One hollow shaft links motor, gear cam, brake and encoder in a robot joint. It turns at 2,222 rpm with 5.6 N m at peak, and the cam pushes along it with about 260 N. A cable tube runs through it: 35 mm in diameter up to station 61.3, and 30 mm from 66.3 on. Stations in mm from its front end:

- Lip seal on 40 mm: 0.7 to 4.7.
- Gear cam: 41 mm bore, its rear face at 14.5, six M3 on a 48 mm circle, centred within 0.01.
- Floating bearing, 50 mm bore: 23 to 30.
- Lip seal on 50 mm: 33 to 40.
- Motor rotor, 47 mm bore, pressed on: sleeve from 45.5, gripping over 9.
- Fixed bearing, 45 mm bore: 68.7 to 75.7. It takes the thrust both ways, and an SW 45 retaining ring, 1.5 mm thick, holds it on the shaft.
- Brake disc with a 40 mm square hole: 88 to 90, 4 N m.
- Encoder hub on the rear end at 91.5: centred in a 36 mm bore, four M2 on a 40.5 mm circle.

Bearings, the 50 mm seal and the rotor go on from the rear. We need 500 a year.

Assembly from the rear sets the order of diameters: 54 mm at the cam's flange, then 50.01, 49.95, 47.05, 45.01 and a 44.7 mm tail. The seal track is 49.95 mm so that the front bearing slips over it to its journal. The rotor seat is 0.05 mm oversize for the press fit.

Lip seals need hard, smooth tracks and the bearings close seats. I turn the shaft from 42CrMo4 tube that is sold hardened and tempered, induction harden the two tracks, and grind tracks and seats.

At the front, the 36 mm bore leaves 0.5 mm round the cable tube; at the rear, the tube's 30 mm neck makes room for the encoder hub's spigot. Between its ends the bore opens to 45, 43 and 40 mm, which lightens the rotor. Away from the chamfered ends, the thinnest turned wall is 1.75 mm, under the snap ring groove behind the fixed bearing. Even the full 5.6 N m would put only about 1 MPa of shear there.

Four flats make the brake's square, with a 0.8 mm lead-in. The M2 holes stand at its corners, where the end face is widest.

The model, in FreeCAD:

```python
"""Input shaft, built along z from its front end to the rear.

The Z_ sizes count from the joint's output face, which lies Z_SHAFT = 7 in front of that end.
"""

import math
import FreeCAD as App
import Part
from FreeCAD import Vector

GEAR_FIT = 0.01
EDGE, LEAD = 0.3, 0.5     # broken edge, lead-in chamfer
PITCH = {2: 0.4, 2.5: 0.45, 3: 0.5, 4: 0.7, 5: 0.8}
JOURNAL_TIGHT = 0.01
CAM_SCREWS = (24, 6, 0)
HUB_SCREWS = (20.25, 4, 45)
NOSE_SEAL = (40, 47, 4)
Z_CAM = 8.5
CAM_W = 13
CAM_BORE = 41
CAM_WEB_T = 5.5
FRONT_BEARING = (50, 65, 7)
REAR_BEARING = (45, 58, 7)
FRONT_JOURNAL_D = FRONT_BEARING[0] + JOURNAL_TIGHT
REAR_JOURNAL_D = REAR_BEARING[0] + JOURNAL_TIGHT
Z_FRONT_BEARING = 30
Z_REAR_BEARING = 75.7
MOTOR_SEAL = (50, 60, 7)
SEAL_TRACK_D, SEAL_LEAD = MOTOR_SEAL[0] - 0.05, (1, 1.5)       # the front bearing slips over it; lead-in on the diameter, its length
Z_WASHER = Z_FRONT_BEARING + FRONT_BEARING[2]
Z_SNAP = Z_REAR_BEARING + REAR_BEARING[2]
SNAP_BORE = 43.5
SNAP_T = 1.5
SNAP_GROOVE_W = 1.6
Z_SHAFT, SHAFT_L, SHAFT_BORE, SHAFT_FLANGE_D, ROTOR_SEAT_D, ROTOR_TIGHT = 7, 91.5, 36, 54, 47, 0.05     # the rotor sits H7/r6
SHAFT_RELIEFS = [(45, 24, 42), (43, 42, 66), (40, 66, 83.5)]   # they lighten the rotor: diameter, from, to
SQUARE_AF, SQUARE_L, SQUARE_LEAD = 40, 6, 0.8
CAM_TAPPED, HUB_TAPPED = (5.5, 6.5), (4.5, 5.5)                # thread depth, drilled depth
Z_STACK = 53.5
SLEEVE_LIP_T = 1
Z_SLEEVE = Z_STACK - SLEEVE_LIP_T


def polar(r, angle):
    return r * math.cos(math.radians(angle)), r * math.sin(math.radians(angle))


def angles(circle):
    return [circle[2] + 360 * k / circle[1] for k in range(circle[1])]


def spots(circle):
    return [polar(circle[0], a) for a in angles(circle)]


def tapped_holes(circle, z, d, depths, direction):
    """Tapped holes of thread d that are drilled along direction into the face at z."""
    thread_depth, drilled_depth = depths
    holes = []
    for x, y in spots(circle):
        place = Vector(x, y, z)
        drilled = Part.makeCylinder((d - PITCH[d]) / 2, drilled_depth, place, direction)
        thread = Part.makeCylinder(d / 2, thread_depth, place, direction)
        holes.append(drilled.fuse(thread).removeSplitter())
    return holes


def contour(profile):
    """Corners (diameter, z[, chamfer]) as points in the XZ plane."""
    points = []
    for k, (d, z, *edge) in enumerate(profile):
        here = Vector(d / 2, 0, z)
        if not edge:
            points.append(here)
            continue
        for p in (profile[k - 1], profile[(k + 1) % len(profile)]):
            points.append(here + (Vector(p[0] / 2, 0, p[1]) - here).normalize() * edge[0])
    return points


def half_section(profile):
    """The face that a turned piece is revolved from."""
    points = contour(profile)
    return Part.Face(Part.makePolygon(points + points[:1]))


CAM_FACE, FRONT_JOURNAL, SEAL_TRACK = Z_CAM + CAM_W - Z_SHAFT, Z_FRONT_BEARING - Z_SHAFT, Z_WASHER + 1 - Z_SHAFT
CAM_PILOT = CAM_FACE - CAM_WEB_T - LEAD
ROTOR_SEAT, REAR_JOURNAL, SNAP_GROOVE = Z_SLEEVE - Z_SHAFT, Z_REAR_BEARING - Z_SHAFT, Z_SNAP + SNAP_T - SNAP_GROOVE_W - Z_SHAFT
SHAFT_TAIL_D = REAR_BEARING[0] - 0.3     # the bearing slips over the tail
INPUT_SHAFT_PROFILE = [
    (SHAFT_BORE, 0, EDGE), (NOSE_SEAL[0] - SEAL_LEAD[0], 0), (NOSE_SEAL[0], SEAL_LEAD[1]), (NOSE_SEAL[0], CAM_PILOT),
    (CAM_BORE - GEAR_FIT, CAM_PILOT, 0.2), (CAM_BORE - GEAR_FIT, CAM_FACE), (SHAFT_FLANGE_D, CAM_FACE, EDGE), (SHAFT_FLANGE_D, FRONT_JOURNAL, EDGE),
    (FRONT_JOURNAL_D, FRONT_JOURNAL), (FRONT_JOURNAL_D, SEAL_TRACK), (SEAL_TRACK_D, SEAL_TRACK), (SEAL_TRACK_D, ROTOR_SEAT - SEAL_LEAD[1]),
    (SEAL_TRACK_D - SEAL_LEAD[0], ROTOR_SEAT), (ROTOR_SEAT_D + ROTOR_TIGHT, ROTOR_SEAT), (ROTOR_SEAT_D + ROTOR_TIGHT, REAR_JOURNAL, EDGE),
    (REAR_JOURNAL_D, REAR_JOURNAL), (REAR_JOURNAL_D, SNAP_GROOVE), (SNAP_BORE, SNAP_GROOVE), (SNAP_BORE, SNAP_GROOVE + SNAP_GROOVE_W),
    (SHAFT_TAIL_D, SNAP_GROOVE + SNAP_GROOVE_W), (SHAFT_TAIL_D, SHAFT_L, EDGE), (SHAFT_BORE, SHAFT_L, EDGE)]

shaft = half_section(INPUT_SHAFT_PROFILE).revolve(Vector(0, 0, 0), Vector(0, 0, 1), 360)
for d, start, end in SHAFT_RELIEFS:
    shaft = shaft.cut(Part.makeCylinder(d / 2, end - start, Vector(0, 0, start)))

flat, root = SQUARE_AF / 2, SHAFT_L - SQUARE_L
corners = [(flat, root), (SQUARE_AF, root), (SQUARE_AF, SHAFT_L), (flat - SQUARE_LEAD, SHAFT_L), (flat, SHAFT_L - SQUARE_LEAD), (flat, root)]
side = Part.Face(Part.makePolygon([Vector(x, -flat, z) for x, z in corners])).extrude(Vector(0, 2 * flat, 0))
for angle in (0, 90, 180, 270):     # the square that drives the brake disc, with its lead-in
    shaft = shaft.cut(side.rotated(Vector(0, 0, 0), Vector(0, 0, 1), angle))

for hole in tapped_holes(CAM_SCREWS, CAM_FACE, 3, CAM_TAPPED, Vector(0, 0, 1)):
    shaft = shaft.cut(hole)
for hole in tapped_holes(HUB_SCREWS, SHAFT_L, 2, HUB_TAPPED, Vector(0, 0, -1)):
    shaft = shaft.cut(hole)

result = shaft.removeSplitter()
Part.show(result)
```
